- Two of these end plates hold a choke's core and windings in place inside an earthed metal pot until silicone is poured round them. An inverter has five such chokes; at 4,000 inverters that makes 40,000 plates a year.
- Heights count from the pot's floor, widths from its middle.
- Pot: 63.1 mm wide at the floor, opening by 1.5° a side, with a 1.5 mm fillet along the floor. Silicone fills it to 55 mm.
- Core: two legs, 13 mm wide and 32 mm high, at ±14.5 mm, their middles at 26.5 mm.
- Strap: steel, 12.7 mm wide and 0.3 mm thick, drawn tight round the core once both plates are on. It runs along the legs' outer faces at mid-height, through the sleeves and the plates.
- Windings: each 28 mm wide round its leg, from 3 to 52 mm high. They must stay about 3 mm from the metal, at up to 1,100 V. Their sleeves end at the plate and are glued to it.
- At one end a copper tail, 10 mm wide, leaves above each leg at 44 mm, then turns up to 67 mm. It is already fitted when the plate is put against the winding; the core's legs follow.
- Between a winding's end and the core's yoke there are 3.2 mm.
- The plates bear about 1 kg, in the choke's heat.

Position is this plate's whole task, so its edges and windows do the locating. It stands on the pot's floor and is 62.8 mm wide, which leaves 0.15 mm a side. The windings' outer faces then lie 2.9 mm inside its edges. Its 3 mm corners clear the fillet along the floor.

Each leg passes a window of 13.65 × 32.3 mm. It leaves 0.15 mm above, below and on the leg's inner side, and that play is small enough to centre the leg in its sleeve. On the outer side 0.15 mm would not pass the strap, which is 0.3 mm thick. There the window leaves 0.5 mm: its outer edge lies 21.5 mm from the middle, level with the sleeve's inside. The inner edges still centre the core, and even when it lies 0.15 mm to one side, the strap has 0.35 mm.

Above each window a slot, 10.3 mm wide, runs out through the top edge. A closed hole would not pass the tail's upright end, which reaches 15 mm above the plate. Only one end needs the slots, but with them in both plates one die serves for all.

The plate is 52 mm high, level with the windings, so the silicone covers it by 3 mm. Aramid paper insulates and bears the choke's heat. At 1 mm it fits before the yoke, and a flat outline is quickly die cut at 40,000 a year.

The model, in CadQuery:

```python
"""Boost cheek: an end plate of the choke. y points up, and the origin lies midway between the core's legs, 26.5 above the pot's floor."""

import math
import cadquery as cq


class Choke:
    def __init__(self, room, deep, build, strip, wound):  # wound: a winding's build
        self.room = room
        self.deep = deep
        self.build = build
        self.strip = strip
        self.wound = wound


BOOST = Choke(room=(80, 66), deep=56,  # 420 uH at 32 kHz
              build=13, strip=32, wound=6)
POT_DRAFT = 1.5
SLEEVE_PLAY = 0.5
SLEEVE_T = 1
COIL_GAP = 1
COIL_TOP = -4
CHEEK_T, CHEEK_PLAY = 1, 0.3  # the play round the core and in the pot
TAIL_W = 10
TAIL_T = 2


def coil_section(c, build):
    """Width, height and corner radius of what is wound so far out from a core leg."""
    return c.build + 2 * build, c.strip + 2 * build, build + 1


def coil_outside(c):
    """The foil is wound over the sleeve and over the tail that lies on it."""
    w, h, r = coil_section(c, SLEEVE_PLAY + SLEEVE_T + c.wound)
    return w, h + TAIL_T, r


def leg_y(c):
    return (coil_outside(c)[0] + COIL_GAP) / 2


def core_z(c):
    return COIL_TOP - (coil_outside(c)[1] + TAIL_T) / 2


c = BOOST

wide = c.room[1] - 2 * c.deep * math.tan(math.radians(POT_DRAFT)) - CHEEK_PLAY
strap_room = SLEEVE_PLAY - CHEEK_PLAY / 2  # moves the windows' outer edges out to the sleeves' inside, so that the core's strap passes
legs = cq.Workplane("XY").rarray(2 * leg_y(c), 1, 2, 1)
windows = cq.Workplane("XY").rarray(2 * leg_y(c) + strap_room, 1, 2, 1)
plate = (
    cq.Workplane("XY", origin=(0, -c.deep - core_z(c), 0))
    .box(wide, c.deep + COIL_TOP, CHEEK_T, centered=(True, False, False))
    .edges("|Z")
    .fillet(3)
    .cut(windows.box(c.build + CHEEK_PLAY + strap_room, c.strip + CHEEK_PLAY, CHEEK_T, centered=(True, True, False)))
    .cut(legs.box(TAIL_W + CHEEK_PLAY, c.deep, CHEEK_T, centered=(True, False, False)))
)

result = plate
```
